The laser scanner of a serving robot must look out through a slot above the base, so it has to stand higher than the deck. This part carries it.

Requirements, from the deck's top face and the scanner's centre:
- The scanner's flat underside lies 20 mm up. Its body is 50 mm square and weighs 130 g.
- It has four M3 threads in its underside, 15 mm fore and aft and 12 mm to each side of the centre.
- The deck is 6 mm steel and may be tapped. Screws into it are driven from above, with the scanner already in place.
- Leads run along the deck from 75 mm to either side.
- Braking reaches 2 m/s²; the scanner must stay level.
- 100 a year, dry indoor use.

The scanner is screwed from below, yet the part must be fixed from above. A hat section does both: a raised top with a foot on each side.

It is laser-cut from 2 mm 5052-H32 sheet, which bends without cracking at a 2 mm inside radius. Four bends give a top 20 mm above the deck. Under it are 18 mm of free height, more than enough for the M3 heads. The scanner is screwed on at the bench, before the bracket goes in.

The feet reach 58 mm to each side and stay clear of the leads. Their M4 holes lie 50 mm out, 25 mm beyond the scanner's body, so a driver comes straight down past it. The bracket is 50 mm deep, as the scanner is, and supports its whole length. At 130 g the load is trivial; two legs keep the top level.

The part in FreeCAD (millimetres):

```python
"""Scanner bracket."""

import FreeCAD as App
import Part
from FreeCAD import Vector

LEFT, RIGHT = 1, -1
SIDES = (LEFT, RIGHT)
CLEAR = {3: 3.4, 4: 4.5, 5: 5.5, 6: 6.6, 8: 9}  # clearance holes, ISO 273


def pairs(*points):
    """Each point on the left, then on the right."""
    return [(x, side * y) for x, y in points for side in SIDES]


DECK_Z, DECK_T = 136, 6  # the deck's underside above the floor, and its thickness
DECK_TOP = DECK_Z + DECK_T
SHELF_T = 2
SCANNER_Z, SCANNER_BRACKET_SCREWS, SCANNER_SCREWS = 162, pairs((0, 50)), pairs((15, 12), (-15, 12))


def round_bends(shape, corners, radius):
    """Round the edges along x at these (y, z) corners, on both sides."""
    edges = [
        e for e in shape.Edges
        if abs(e.CenterOfMass.x) < 0.01
        and any(abs(abs(e.CenterOfMass.y) - y) < 0.01 and abs(e.CenterOfMass.z - z) < 0.01 for y, z in corners)
    ]
    return shape.makeFillet(radius, edges)


def holes(points, d):
    """Upright holes right through a piece."""
    return [Part.makeCylinder(d / 2, 1000, Vector(x, y, -500)) for x, y in points]


top, end = SCANNER_Z - DECK_TOP, SCANNER_BRACKET_SCREWS[0][1] + 8
inner, outer = 35 - SHELF_T / 2, 35 + SHELF_T / 2

section = [
    (-end, 0), (-inner, 0), (-inner, top - SHELF_T), (inner, top - SHELF_T), (inner, 0), (end, 0),
    (end, SHELF_T), (outer, SHELF_T), (outer, top), (-outer, top), (-outer, SHELF_T), (-end, SHELF_T),
]
wire = Part.makePolygon([Vector(-25, y, z) for y, z in section + section[:1]])
part = Part.Face(wire).extrude(Vector(50, 0, 0))

# bent sheet: inside radius SHELF_T, outside radius one thickness more
part = round_bends(part, [(outer, SHELF_T), (inner, top - SHELF_T)], SHELF_T)
part = round_bends(part, [(inner, 0), (outer, top)], 2 * SHELF_T)

part = part.cut(holes(SCANNER_BRACKET_SCREWS, CLEAR[4]) + holes(SCANNER_SCREWS, CLEAR[3]))

result = part
Part.show(result)
```
